Please design the arm that carries one motor of a small quadcopter. Measure everything from the craft's vertical axis, outward along the arm.

The root lies between two flat plates with a 10 mm gap and a rim at 79 mm. An M3 fixing holds it on the centreline at 49 mm, from above and below. Two M3 bolts at 73.2 mm pass beside it, with 10.2 mm between their faces. A circuit board fills the space inside 24 mm, and its wires leave toward the arm.

The motor's axis is at 275 mm. Its mount sits on top of the arm, with M3 bolts at 256.5 and 293.5 mm. The tail of the turning shaft ends 1 mm above the arm.

Thrust is up to 10 N upward. Crashes will bend some arms, so spares must be cheap and identical. Round spacers of 5 mm outside diameter are in stock. Forty a year.

A 10 mm square tube fills the gap between the plates and passes the rim bolts with 0.1 mm on each side. Stock 6063-T6 with a 1 mm wall needs only sawing and drilling, and one jig makes every spare alike.

The greatest moment is at the plates' rim: 10 N × 196 mm = 1,960 N mm. Divided by the section modulus of 98 mm³, that is 20 MPa, far below yield.

The tube runs from 33 to 298 mm. This leaves 9 mm for wires at the circuit board and 4.5 mm beyond the last bolt's centre.

M3 bolts would crush the thin walls. At all three fixings the bottom wall therefore has a 3.2 mm hole and the top wall a 5.2 mm one, with a small lead-in. A 5 mm spacer drops through, stands on the bottom wall and takes the clamping force. A 6 mm hole in the top wall at 275 mm adds room under the shaft.

The model, in OpenSCAD:

```openscad
// Arm. Along x, measured from the hub's axis.

$fn = 96;
eps = 0.01;

MOTOR_R = 275;
M3_HOLE = 3.2;
LEAD_IN = 0.3;
ROOT_BOLT_R = 49;  // a screw through each plate into the arm's root sleeve
ARM_W = 10;
ARM_WALL = 1;
ARM_END = 298;
ARM_START = 33;
SHAFT_RELIEF = 6;  // in the top wall under the motor's shaft
SLEEVE_HOLE = 5.2;
EAR_R = 18.5;
ARM_BOLTS = [ROOT_BOLT_R, MOTOR_R - EAR_R, MOTOR_R + EAR_R];

module tube() {
    translate([ARM_START, 0, 0])
        rotate([90, 0, 90])
            linear_extrude(ARM_END - ARM_START)
                difference() {
                    square(ARM_W, center = true);
                    square(ARM_W - 2 * ARM_WALL, center = true);
                }
}

// Screw hole in the bottom wall, sleeve hole with a lead-in in the top wall
module bolt_hole() {
    cylinder(h = ARM_W + 2 * eps, d = M3_HOLE, center = true);
    cylinder(h = ARM_W / 2 + eps, d = SLEEVE_HOLE);
    translate([0, 0, ARM_W / 2 - LEAD_IN])
        cylinder(h = LEAD_IN + eps, r1 = SLEEVE_HOLE / 2, r2 = SLEEVE_HOLE / 2 + LEAD_IN + eps);
}

difference() {
    tube();
    for (x = ARM_BOLTS)
        translate([x, 0, 0]) bolt_hole();
    translate([MOTOR_R, 0, 0])
        cylinder(h = ARM_W, d = SHAFT_RELIEF);
}
```
